Returned table tennis balls must roll by themselves to a feeder's mouth. This piece is the floor on the right-hand side. Positions are from the table's edge (back), its playing surface (height) and the machine's centre plane (out).

- Inner end: a sloping metal shelf, 28.5 out at height −165; the mouth runs from 94 to 215 back.
- Outer end: a 14 mm bar, 750 out at height −34, straight from 5 to 215 back, then curving away. A bracket 40 wide is held on its front end by one screw.
- Long edges: sewn to a front and a rear panel, which end at 12 and 239 back beside the bar.

It bears half of 100 balls, 1.3 N, and sometimes a leaning hand of 20 N. The bar folds upward for storage, and the cloth comes off for washing. 1,000 a year.

The floor leaves the bar's top side, so its two ends differ in height by about 138 mm over 720, and it falls at 10.8°. Balls roll at that slope if the floor is taut, which is why the length, 733 mm, is cut to the straight line between shelf and bar.

Canvas does the job: it folds with the frame, makes no noise and can be washed. The panel widens from 121 mm at the mouth to 227 at the bar, so it funnels the balls. These are widths between the seams. The canvas is cut 10 mm wider along each long edge, 141 mm at the mouth and 247 at the bar; without these allowances the sewn floor would come out 20 mm too narrow, only 101 at the mouth. Sewing turns them down under the floor: left flat, the front one would reach 3 mm past the bar's end and foul the bracket.

At the bar it ends in a closed sleeve, turned over a rod and sewn with a 10 mm seam. The sleeve runs from 20 to 210 mm back. It stays on the bar's straight part, because in the curve it would pucker and hold balls. For washing it slides off the bar's front end. That end stands only 5 mm from the table, so the machine must first be taken off the table and the bracket unscrewed.

The inner end is left plain. It is drawn tight over the shelf and held by hook-and-loop tape, so it can be reset when the canvas has stretched.

The part in OpenSCAD (millimetres):

```openscad
// Right trough. The trough's floor, falling to the feeder's mouth, with the seam
// allowances of its long edges drawn flat. X runs up the slope from the inner end,
// Y back from the table's edge; the panel's underside lies on z = 0. A sleeve takes
// the corner bar; the other end is drawn taut and taped to the side plate's shelf.

$fn = 96;

SHEET = 2;
INNER = 25.2;  // half the room between the side plates
OUTER = INNER + SHEET;
TONGUE_BACK = 94;
MOUTH_Z = -165;
MOUTH_BACK = 215;
NET_Y = 250;
POLE_D = 14;
POLE_BEND = 35;
ARM_PIVOT = [50, -235];
ARM_RISE = 16;
ARM_L = 728;
CLOTH = 0.5;
SLEEVE_TURN = 225;
SEAM = 10;
TROUGH_FRONT = 12;
TROUGH_BACK = 239;
eps = 0.01;

BAR_AT = ARM_PIVOT + ARM_L * [cos(ARM_RISE), sin(ARM_RISE)];
RIM_AT = [OUTER + SHEET, MOUTH_Z - 2 * SHEET];  // the axis of the shelf's bend
RIM_TO_BAR = BAR_AT - RIM_AT;
TROUGH_L = sqrt(pow(norm(RIM_TO_BAR), 2) - pow(POLE_D / 2 - 2 * SHEET, 2));

// Points along an arc, both ends included
function arc(centre, r, from, to) =
    let (n = ceil($fn * abs(to - from) / 360))
    [for (i = [0:n]) let (a = from + (to - from) * i / n) centre + r * [cos(a), sin(a)]];

// A closed sleeve's section: round a pole, back to the panel, and along it for the seam.
// The panel's end is at x = 0, its underside at y = 0.
module cloth_loop() {
    lean = SLEEVE_TURN - 180;
    bend = 1;  // inner radius of the turn into the seam
    run = (POLE_D / 2 * (1 + cos(lean)) - (bend + CLOTH) * (1 - cos(lean)) - 0.1) / sin(lean);
    wrap_end = 90 - SLEEVE_TURN;
    pole = [0, -POLE_D / 2];
    turn = pole
        + (POLE_D / 2 + CLOTH + bend) * [cos(wrap_end), sin(wrap_end)]
        + run * [-cos(lean), sin(lean)];

    polygon(concat(
        [[-eps, 0]],
        arc(pole, POLE_D / 2, 90, wrap_end),
        arc(turn, bend + CLOTH, 90 - lean, 90),
        [turn + [-SEAM, bend + CLOTH], turn + [-SEAM, bend]],
        arc(turn, bend, 90, 90 - lean),
        arc(pole, POLE_D / 2 + CLOTH, wrap_end, 90),
        [[-eps, CLOTH]]
    ));
}

module floor_panel() {
    // The long edges lie a seam's width outside their seam lines; sewing turns these allowances down under the floor
    linear_extrude(CLOTH)
        polygon([
            [0, TONGUE_BACK - SEAM],
            [TROUGH_L, TROUGH_FRONT - SEAM],
            [TROUGH_L, TROUGH_BACK + SEAM],
            [0, MOUTH_BACK + SEAM]
        ]);
}

module sleeve() {
    front = TROUGH_FRONT + 8;
    back = NET_Y - POLE_BEND - 5;
    translate([TROUGH_L, back, 0])
        rotate([90, 0, 0])
            linear_extrude(back - front)
                cloth_loop();
}

union() {
    floor_panel();
    sleeve();
}
```
